Belt drives on both sides of a robot's wrist need covers against dust, splashes and knocks. With the bend axis as datum, each side face has an oval outline round two circles: 71 mm radius at the axis and 79 mm radius at x = -186 mm. Six M4 threads lie at (42, ±47), (-93, ±67) and (-216, ±64) mm. The pulleys' screw heads reach 35.3 mm out from the face, and a gasket 0.85 mm thick lies under the rim. Nothing may stand more than 60 mm from the face, since the wrist has to enter narrow openings. The covers carry no working load and come off for belt changes. With one a side, 600 are made a year.

A cover on a robot that works among sheet metal gets knocked, so I cast it in A356 with walls of 4 to 5 mm instead of forming thin sheet. Sand casting over one core needs only a pattern and a core box, which suits 600 a year. The outline is the same above and below the axis, so one casting fits both sides.

The depth is 44 mm. A shallow keyhole-shaped dent, 3 mm deep, marks the outer face. Under it the inside is 37 mm high, which with the gasket clears the screw heads by 2.6 mm. The sides have 1.5° of draft, and the outer edge is rounded 17 mm so that it slides off an obstacle.

Six bosses carry the M4 screws down to the face. Their heads sit 20 mm deep in counterbores, where nothing catches them and a 35 mm screw is long enough. Only the rim is faced, for the gasket.

The part in CadQuery (millimetres):

```python
"""Wrist cover."""

import math
import cadquery as cq


def polar(radius, angle, centre=(0, 0)):
    return centre[0] + radius * math.cos(math.radians(angle)), centre[1] + radius * math.sin(math.radians(angle))


OVAL_REAR, OVAL_R = -186, (79, 71)
COVER_DEPTH, COVER_EDGE, COVER_WALL, COVER_DENT = 44, 17, 4, 3
DENT_EYE, DENT_SLOT = (82, -171), (180, 58, 22, -77)  # sizes, then x
DENT_BLEND = 20
COVER_HOLES = [p for side in (1, -1) for p in (polar(OVAL_R[0] - 8, side * 115, (OVAL_REAR, 0)), (OVAL_REAR / 2, side * (sum(OVAL_R) / 2 - 8)), polar(OVAL_R[1] - 8, side * 48))]
COVER_GRIP = 24
SCREW_CLEAR, SCREW_SINK = 4.5, 8  # M4


def oval(inset=0):
    rear, front = OVAL_R[0] - inset, OVAL_R[1] - inset
    leave = math.degrees(math.acos((rear - front) / -OVAL_REAR))
    return (
        cq.Workplane("XY")
        .moveTo(*polar(rear, -leave, (OVAL_REAR, 0)))
        .lineTo(*polar(front, -leave))
        .threePointArc((front, 0), polar(front, leave))
        .lineTo(*polar(rear, leave, (OVAL_REAR, 0)))
        .threePointArc((OVAL_REAR - rear, 0), polar(rear, -leave, (OVAL_REAR, 0)))
        .close()
    )


def dished(inset, depth):
    return oval(inset).extrude(depth, taper=1.5).faces(">Z").edges().fillet(COVER_EDGE - inset)


def downward(z):
    """A workplane at height z that looks down."""
    return cq.Workplane(cq.Plane(origin=(0, 0, z), xDir=(1, 0, 0), normal=(0, 0, -1)))


def keyhole(z, grow=0):
    """The dent in the cover's face."""
    length, width, corner, middle = DENT_SLOT
    eye = (DENT_EYE[1], 0)
    # the blend's centre lies above the slot's side and outside the eye
    reach, rise = DENT_EYE[0] / 2 + DENT_BLEND, width / 2 + DENT_BLEND
    blend_x = eye[0] + math.sqrt(reach**2 - rise**2)
    angle = math.degrees(math.asin(rise / reach))

    radius = DENT_EYE[0] / 2 + grow
    side = width / 2 + grow
    end = middle + length / 2 + grow
    flat = width / 2 - corner
    corner_x = middle + length / 2 - corner
    return (
        downward(z)
        .moveTo(*polar(radius, angle, eye))
        .threePointArc((eye[0] - radius, 0), polar(radius, -angle, eye))
        .tangentArcPoint((blend_x, -side), relative=False)
        .lineTo(corner_x, -side)
        .tangentArcPoint((end, -flat), relative=False)
        .lineTo(end, flat)
        .tangentArcPoint((corner_x, side), relative=False)
        .lineTo(blend_x, side)
        .tangentArcPoint(polar(radius, angle, eye), relative=False)
        .close()
    )


def cover_body():
    return dished(0, COVER_DEPTH).cut(keyhole(COVER_DEPTH).extrude(COVER_DENT, taper=30))


def cover_room():
    room = dished(COVER_WALL, COVER_DEPTH - COVER_WALL - 1)
    room = room.cut(keyhole(COVER_DEPTH - 1, COVER_WALL).extrude(COVER_DENT + COVER_WALL - 1, taper=20))
    for x, y in COVER_HOLES:
        room = room.cut(downward(COVER_DEPTH).center(x, -y).circle(8).extrude(COVER_DEPTH + 1, taper=2))
    return room


cover = (
    cover_body()
    .cut(cover_room())
    .copyWorkplane(cq.Workplane("XY", origin=(0, 0, COVER_DEPTH)))
    .pushPoints(COVER_HOLES)
    .cboreHole(SCREW_CLEAR, SCREW_SINK, COVER_DEPTH - COVER_GRIP)
)

result = cover
```
